An underwater transducer hangs from this piece, which lets the crew aim it and lock it. Datum: the piece's underside on the beam's axis, z up, y toward the upright that carries it, in mm.

- Transducer: back 195 across, six M8 on a 155.6 circle, the first on the x axis. Each bolt is sleeved to 11 for insulation. An isolating disc of acetal, 1 thick and with the same openings, lies between the transducer and this piece.
- On the transducer's back stand a cable gland, 29 across, on the axis, and an anode, 44 across, at y = -45.
- Upright: flat, 50 wide, at y = 105.1. Pivot: M10 at z = 38, in a bush 13.6 across and 4.7 long. A fixed M10 bolt stands 35 above it.
- Aim: any angle to 90° either way, with stops.
- Two gussets, 135 long and 66 high, brace the sides.
- Load: 422 N upward at y = -97.5. Sea water.
- 120 a year.

Base and back meet at a right angle, so one 5 mm plate of 316 with a single bend makes both, and the gussets keep that bend from closing under the load and from opening under the transducer's weight.

The load bends the back with 422 × 0.200 = 84 N·m. Across the pivot hole and the slot's two ends, 155 of the 190 width is left: 131 MPa on average, under the yield of 205. The peak beside the upright is to be tested.

The slot is a half circle of radius 35 round the pivot, 10.5 wide. The fixed bolt clamps the plate at any angle, and the slot's ends are the stops at 90° each way. The bush is shorter than the plate is thick, so the bolts squeeze steel and not plastic.

In the base, one slot 50 wide runs from the gland to the anode. Because the anode stands in it, the transducer fits only one way round. The bolt holes are 11.4 for the insulating sleeves. The front corners are cut off and rounded for hands and ropes.

The model, in FreeCAD:

```python
"""Cradle."""

import math
import FreeCAD as App
import Part
from FreeCAD import Vector

CYLINDER_D = 144
CLAMP_T = 10
VEE_ANGLE = 45
VEE_X = 33
PAD_SQUEEZED = 4.3
VEE_R = CYLINDER_D / 2 + PAD_SQUEEZED
SPINE_Y = (VEE_R - VEE_X * math.sin(math.radians(VEE_ANGLE))) / math.cos(math.radians(VEE_ANGLE))
DISC_H = 85
BEAM_Y = 190
DISC_BOLT_R = 155.6 / 2
DISC_BOLT_COUNT = 6
ISOLATOR_T = 1
SHOULDER_HOLE = 11.4
DISC_ANODE_Y = -45  # it stands in the cradle's cable slot, so the transducer fits one way only
PLATE_T, BEND_R = 5, 6.5
CRADLE_W, CRADLE_H, CRADLE_CORNER, CABLE_HOLE = 190, 89, (24, 18), 50
PIVOT_Z, SLOT_R, SLOT_W, TILT = 124, 35, 10.5, 90  # the slot's ends, and so the range of tilt
BUSH_HOLE = 14
CRADLE_Z = DISC_H + ISOLATOR_T
CRADLE_BACK = BEAM_Y - SPINE_Y - CLAMP_T


def prism(points, direction):
    """A closed polygon, extruded."""
    return Part.Face(Part.makePolygon(points + points[:1])).extrude(direction)


def disc_openings():
    """What the cradle and the isolating disc leave open: the slot for cable and anode, and the bolt circle."""
    r = CABLE_HOLE / 2
    slot = Part.Wire([
        Part.Arc(Vector(r, 0, 0), Vector(0, r, 0), Vector(-r, 0, 0)).toShape(),
        Part.makeLine(Vector(-r, 0, 0), Vector(-r, DISC_ANODE_Y, 0)),
        Part.Arc(Vector(-r, DISC_ANODE_Y, 0), Vector(0, DISC_ANODE_Y - r, 0), Vector(r, DISC_ANODE_Y, 0)).toShape(),
        Part.makeLine(Vector(r, DISC_ANODE_Y, 0), Vector(r, 0, 0)),
    ])
    openings = [Part.Face(slot).extrude(Vector(0, 0, PLATE_T))]
    for i in range(DISC_BOLT_COUNT):
        a = 2 * math.pi * i / DISC_BOLT_COUNT
        centre = Vector(DISC_BOLT_R * math.cos(a), DISC_BOLT_R * math.sin(a), 0)
        openings.append(Part.makeCylinder(SHOULDER_HOLE / 2, PLATE_T, centre))
    return openings


def cradle_base(end_y):
    """The base plate up to the bend, with its openings; the beam is at the origin."""
    half, side = CRADLE_W / 2, CRADLE_W / 2 * math.tan(math.radians(22.5))
    outline = [(-half, end_y), (-half, -side), (-side, -half), (side, -half), (half, -side), (half, end_y)]
    base = prism([Vector(x, y, 0) for x, y in outline], Vector(0, 0, PLATE_T))
    corners = [e for e in base.Edges
               if abs(e.CenterOfMass.z - PLATE_T / 2) < 1e-3 and e.CenterOfMass.y < -1e-3
               and e.BoundBox.ZLength > PLATE_T / 2]
    return base.makeFillet(PLATE_T, corners).cut(disc_openings())


def tilt_slot():
    """The slot around the pivot, open by TILT to each side of upright."""
    inner, outer, pivot_z = SLOT_R - SLOT_W / 2, SLOT_R + SLOT_W / 2, PIVOT_Z - CRADLE_Z

    def at(r, angle, beyond=0):
        a = math.radians(angle)
        return Vector(r * math.sin(a) + beyond * math.cos(a), CRADLE_BACK,
                      pivot_z + r * math.cos(a) - beyond * math.sin(a))

    arcs = [
        Part.Arc(at(outer, -TILT), at(outer, 0), at(outer, TILT)),
        Part.Arc(at(outer, TILT), at(SLOT_R, TILT, SLOT_W / 2), at(inner, TILT)),
        Part.Arc(at(inner, TILT), at(inner, 0), at(inner, -TILT)),
        Part.Arc(at(inner, -TILT), at(SLOT_R, -TILT, -SLOT_W / 2), at(outer, -TILT)),
    ]
    return Part.Face(Part.Wire([a.toShape() for a in arcs])).extrude(Vector(0, -PLATE_T, 0))


def cradle_back(start_z):
    """The back plate above the bend, with the pivot hole and the half-circle slot."""
    half, (cut_x, cut_z) = CRADLE_W / 2, CRADLE_CORNER
    outline = [(-half, start_z), (half, start_z), (half, CRADLE_H - cut_z), (half - cut_x, CRADLE_H),
               (cut_x - half, CRADLE_H), (-half, CRADLE_H - cut_z)]
    back = prism([Vector(x, CRADLE_BACK, z) for x, z in outline], Vector(0, -PLATE_T, 0))
    corners = [e for e in back.Edges
               if abs(e.CenterOfMass.y - (CRADLE_BACK - PLATE_T / 2)) < 1e-3
               and e.CenterOfMass.z > CRADLE_H - 1e-3]
    back = back.makeFillet(PLATE_T, corners)
    pivot = Part.makeCylinder(BUSH_HOLE / 2, PLATE_T, Vector(0, CRADLE_BACK, PIVOT_Z - CRADLE_Z), Vector(0, -1, 0))
    return back.cut([pivot, tilt_slot()])


def cradle_bend(bend):
    """The quarter bend between the plates, over the full width."""
    def at(r, angle):
        a = math.radians(angle)
        return Vector(-CRADLE_W / 2, CRADLE_BACK - bend + r * math.cos(a), bend + r * math.sin(a))

    profile = Part.Wire([
        Part.Arc(at(bend, -90), at(bend, -45), at(bend, 0)).toShape(),
        Part.makeLine(at(bend, 0), at(BEND_R, 0)),
        Part.Arc(at(BEND_R, 0), at(BEND_R, -45), at(BEND_R, -90)).toShape(),
        Part.makeLine(at(BEND_R, -90), at(bend, -90)),
    ])
    return Part.Face(profile).extrude(Vector(CRADLE_W, 0, 0))


bend = BEND_R + PLATE_T
base, back = cradle_base(CRADLE_BACK - bend), cradle_back(bend)
cradle = base.multiFuse([cradle_bend(bend), back]).removeSplitter()

result = cradle
Part.show(result)
```
